The rotor core of a servo motor is a bonded stack of 220 of these sheets, 660,000 a year, and passes 64 Nm to a 40 mm shaft whose 12 mm wide key stands 3 mm proud. Ten magnets sit round it, each 32° wide with an inner radius of 37.85 mm and edges 1.5 mm thick. The rear half of the stack carries a second row set 3° round from the first, to cancel cogging, while both halves share the one straight key; low inertia is wanted.

Two magnet rows 3 degrees apart would normally mean two sheets and two dies. Here the poles lie 1.5 degrees to one side of the keyway, so the same sheet turned over puts them 1.5 degrees to the other side. One progressive die then serves the whole core, in 0.5 mm M400-50A.

The outside is 75.6 mm, which leaves 0.05 mm for the bond under the magnets. Ten pips, 2 mm wide and 0.8 high, stand in the gaps between them. They set the spacing with about 0.3 mm to spare on each side and stay below the magnets' edges.

Ten 9 mm holes on a 58 mm circle take out a fifth of the sheet's area. They sit under the pole middles, where the flux parts to either side and the iron is least needed. The keyway has 0.04 mm of play in width and 0.3 above the key.

The part in CadQuery (millimetres):

```python
"""Rotor lamination. The poles lie half the row offset beside the keyway: turned over, the same sheet gives the second row."""

import cadquery as cq

rotor_sheet = 0.5
poles, core_d, core_bore, row_offset = 10, 75.6, 40, 3
pip_w, pip_h, relief_d, relief_circle = 2, 0.8, 9, 58
key_w = 12
key_h = 8
key_depth = 5
pole_angles = [90 + row_offset / 2 + 360 / poles * k for k in range(poles)]
keyway_top = key_h - key_depth + 0.3

pips = (
    cq.Workplane("XY")
    .polarArray(core_d / 2, pole_angles[0] + 180 / poles, 360, poles)
    .rect(2 * pip_h, pip_w)
    .extrude(rotor_sheet)
)
reliefs = (
    cq.Workplane("XY")
    .polarArray(relief_circle / 2, pole_angles[0], 360, poles)
    .circle(relief_d / 2)
    .extrude(rotor_sheet)
)
bore = cq.Workplane("XY").circle(core_bore / 2 + 0.02).extrude(rotor_sheet)
keyway = cq.Workplane("XY").box(
    key_w + 0.04, core_bore / 2 + keyway_top, rotor_sheet, centered=(True, False, False)
)

sheet = (
    cq.Workplane("XY")
    .circle(core_d / 2)
    .extrude(rotor_sheet)
    .union(pips)
    .cut(reliefs)
    .cut(bore)
    .cut(keyway)
)

result = sheet
```
